- Supports the lower part of a plastic cover over a robot's battery compartment, so that it doesn't drum or give when pushed.
- Stands on the plate that clamps the batteries: 3 mm aluminium, fixed from behind by an M4 x 10 screw.
- The cover's inside face is 39.7 mm from that plate. The cover is 1.8 mm thick there and held by an M4 x 8 screw from outside.
- The cover comes off at every battery change, with a hand tool; this part must stay behind.
- Load: a hand's push, say 100 N.
- Damp and cold. Two a year.

A round post with a thread in each end does all of this, provided that only the clamp's screw is locked. I saw it from 8 mm 6061-T6 bar, then face it to 39.7 mm and tap both ends.

The length is the one size that counts. If it is short, the screw pulls the plastic cover inward; if long, the cover bulges.

Each end has 10 mm of M4 thread with about 2 mm of tap drill under it. The clamp's screw enters by 7 mm and the cover's by 6.2 mm, so neither reaches the bottom. With two holes of 12.1 mm, 15.5 mm of solid bar remain between them.

Turning the cover's screw out also tends to unscrew the post from the clamp, and a round post gives a spanner no hold. So the clamp's screw goes in with medium thread locker and is tightened firmly, with the post held in soft jaws. The cover's screw goes in without locker and only snug, so that it lets go first and the post stays behind.

The 8 mm diameter leaves 2 mm of wall round the threads, and a flat end for the cover to rest on. Between the post's chamfer and the cover's 4.5 mm hole, 23 mm² bear on the cover, so a 100 N push gives about 4 MPa. Both ends are alike, with a small chamfer, so it can't be fitted the wrong way round.

The part in CadQuery (millimetres):

```python
"""Cover post."""

import cadquery as cq

PITCH = {2.5: 0.45, 3: 0.5, 4: 0.7, 5: 0.8, 6: 1.0}
TAP_DRILL = {2.5: 2.05, 3: 2.5, 4: 3.3, 5: 4.2, 6: 5.0}
LEAD = 0.5  # lead-in chamfer
SHEET = 2
PACK_D = 124
PACK_WALL = 1.8
BATTERY = (124, 72, 74)
PACK_POST_D = 8
PAD_T = 5
PAD_SQUEEZE = 1.5
CLAMP = (284, 60, 3)


def tap(body, face, size, depth):
    """A blind thread at its major diameter, with three pitches of tap drill under it."""
    return body.faces(face).workplane().cboreHole(TAP_DRILL[size], size, depth, depth + 3 * PITCH[size])


PACK_POST_L, CLAMP_POST_L = PACK_D - PACK_WALL - SHEET, BATTERY[2] + PAD_T - PAD_SQUEEZE
length = PACK_POST_L - CLAMP_POST_L - CLAMP[2]

part = cq.Workplane("XY").circle(PACK_POST_D / 2).extrude(length).edges("%CIRCLE").chamfer(LEAD)
part = tap(part, ">Z", 4, 10)
part = tap(part, "<Z", 4, 10)

result = part
```
